Root of a drone's folding arm: it holds the arm's tube and swings 90° down in a bracket. x runs outward from the pivot, z up from the tube's axis.

- Tube: 25 mm outside; its inner end is at x = 20.
- Bracket cheeks: 11.5 to 15 mm each side of the middle, ending at x = 8. Their underside, at z = -15.5, stops the folded arm; the corner between end and underside has a 10 mm radius. Pivot pin: 5 mm, at z = -7.5. Jig pin, for assembly only: 2.5 mm, through the cheeks at x = 2.5, z = 8.
- Lock pin: 5.9 mm, across the cheeks at x = -8, z = 6.5. Its lower flat lies 2.25 mm from its centre and rises 5° outward. A spring can push it 3.3 mm further out; it draws back 4.6 mm to release, and must stay back while the arm is folded.
- Two 3.5 mm leads and one of 1.6 mm pass from a 10 mm hole at pivot height into the tube.
- Loads at the pivot: 15 N m downward, 6.7 N m upward.
- 900 a year.

The tube end is round and the hinge end is not, so I turn the sleeve from 6061 bar and then mill the tongue.

The tube is bonded into a socket of 25.1 mm bore, 41 mm long, with an M2 thread in its wall for a screw that pins the tube. Toward the hinge the body grows to a 30 mm square block. Its shoulder meets the cheek ends, so upward load goes onto a solid stop.

The tongue is two ears, 3.85 mm thick, joined by a bridge on top; the leads pass between them, 15 mm apart. Inward of the bridge, the ears' upper edge is a 5° ramp, on which the pin wedges out all play. Downward, 15 N m on a lever of 6.75 mm is 2,220 N; over 7.7 mm of ramp and the flat's 3.8 mm that is 76 MPa.

Behind the ramp the tongue is round, at 15.5 mm from the pivot. The pin rides on this cam for the first 79° of the swing. There the tongue's flat underside, 7.5 mm below the pivot, ends the cam, and the pin slips 1.6 mm outward. It is still 2.4 mm back from its locked place, and the tongue's edge pushes it back onto the cam when the arm swings up.

CAD program (CadQuery, mm):

```python
"""Hinge sleeve."""

from math import cos, radians, tan
import cadquery as cq

EDGE, FINE_EDGE = 0.5, 0.3  # lead-in chamfers
MILL_R, FINE_R = 3.3, 1.7  # inside corners of milled outlines
SOCKET_D, SOCKET_BORE = 29.2, 25.1  # takes a bonded 25 x 23 tube
SOCKET_TAP = 2
PIVOT_Z = -7.5
PIVOT_D = 5
FORK_OUT = 15
EAR_OUT, EAR_IN = 11.35, 7.5
CHEEK_END = 8
JIG_D, JIG_X, JIG_Z = 2.5, 2.5, 8  # cross hole for the jig pin that keeps the hinge straight while it is put together
LOCK_X = -8
LOCK_Z = 6.5
LOCK_FLAT = 2.25
RAMP = 5
SHOULDER = CHEEK_END + 0.03
BLOCK_D, BLOCK_END, CONE_END, SLEEVE_END = 38, 15, 33, 61
SLEEVE_FLOOR, RELIEF_D, RELIEF_FLOOR, THROAT_D = 20, 22, 11, 11
SLEEVE_SCREW = 41
CAM_R, RISER_X, TONGUE_TOP, BRIDGE_LOW, WINDOW_X, WINDOW_W = 15.5, -1, 14, 10.5, 4, 17
LEDGE_Z = LOCK_Z - LOCK_FLAT / cos(radians(RAMP))


def cross_bore(d, half, size=FINE_EDGE):
    """A hole along y between two faces, with a lead-in at each."""
    r = d / 2
    return (
        cq.Workplane("XY")
        .polyline([(0, -half), (r + size, -half), (r, size - half), (r, half - size), (r + size, half), (0, half)])
        .close()
        .revolve(360, (0, 0, 0), (0, 1, 0))
    )


def tongue():
    """The lock pin rides on the cam as the arm folds, and wedges on the ramp when it is straight."""
    root, tip = ((x, LEDGE_Z + (x - LOCK_X) * tan(radians(RAMP))) for x in (RISER_X, -CAM_R - 1))
    cam = (
        cq.Workplane("XZ")
        .workplane(offset=-FORK_OUT)
        .moveTo(0, PIVOT_Z)
        .circle(CAM_R)
        .extrude(2 * FORK_OUT)
        .union(cq.Workplane("XY").box(30, 2 * FORK_OUT, 60, centered=(False, True, True)).translate((LOCK_X, 0, 0)))
    )
    return (
        cq.Workplane("XZ")
        .workplane(offset=-EAR_OUT)
        .polyline([(-CAM_R - 1, -FORK_OUT), (SHOULDER, -FORK_OUT), (SHOULDER, TONGUE_TOP), (RISER_X, TONGUE_TOP), root, tip])
        .close()
        .extrude(2 * EAR_OUT)
        .edges(cq.selectors.NearestToPointSelector((root[0], 0, root[1])))
        .fillet(FINE_R)
        .intersect(cam)
    )


r, bore = SOCKET_D / 2, SOCKET_BORE / 2
sleeve = (
    cq.Workplane("XY")
    .polyline([
        (SHOULDER, THROAT_D / 2 + EDGE), (SHOULDER + EDGE, THROAT_D / 2), (RELIEF_FLOOR, THROAT_D / 2),
        (RELIEF_FLOOR, RELIEF_D / 2), (SLEEVE_FLOOR, RELIEF_D / 2), (SLEEVE_FLOOR, bore),
        (SLEEVE_END - EDGE, bore), (SLEEVE_END, bore + EDGE), (SLEEVE_END, r - EDGE), (SLEEVE_END - EDGE, r),
        (CONE_END, r), (BLOCK_END, BLOCK_D / 2), (SHOULDER, BLOCK_D / 2),
    ])
    .close()
    .revolve(360, (0, 0, 0), (1, 0, 0))
    .intersect(cq.Workplane("XY").box(200, 2 * FORK_OUT, 2 * FORK_OUT))
    .union(tongue())
)

# the wires pass between the ears, under the bridge
wire_slot = (
    cq.Workplane("XY")
    .box(40, 2 * EAR_IN, 40, centered=(False, True, False))
    .edges("|X and >Z")
    .fillet(MILL_R)
    .translate((SHOULDER - 40, 0, BRIDGE_LOW - 40))
)
# window behind the bridge
window = (
    cq.Workplane("XY")
    .box(SHOULDER - WINDOW_X, WINDOW_W, TONGUE_TOP - BRIDGE_LOW + 2, centered=(False, True, False))
    .edges("|Z")
    .fillet(FINE_R)
    .translate((WINDOW_X, 0, BRIDGE_LOW - 2))
)
sleeve = sleeve.cut(wire_slot).cut(window)

sleeve = (
    sleeve.edges("%CIRCLE")
    .filter(lambda e: abs(e.radius() - CAM_R) < 0.01 and abs(e.Center().y) > EAR_IN + 1)
    .chamfer(EDGE)
)

jig_hole = cq.Workplane("XZ").moveTo(JIG_X, JIG_Z).circle(JIG_D / 2).extrude(FORK_OUT, both=True)
screw_hole = cq.Workplane("XY").moveTo(SLEEVE_SCREW, 0).circle(SOCKET_TAP / 2).extrude(SOCKET_D)

result = (
    sleeve.cut(cross_bore(PIVOT_D, EAR_OUT).translate((0, 0, PIVOT_Z)))
    .cut(jig_hole)
    .cut(screw_hole)
)
```
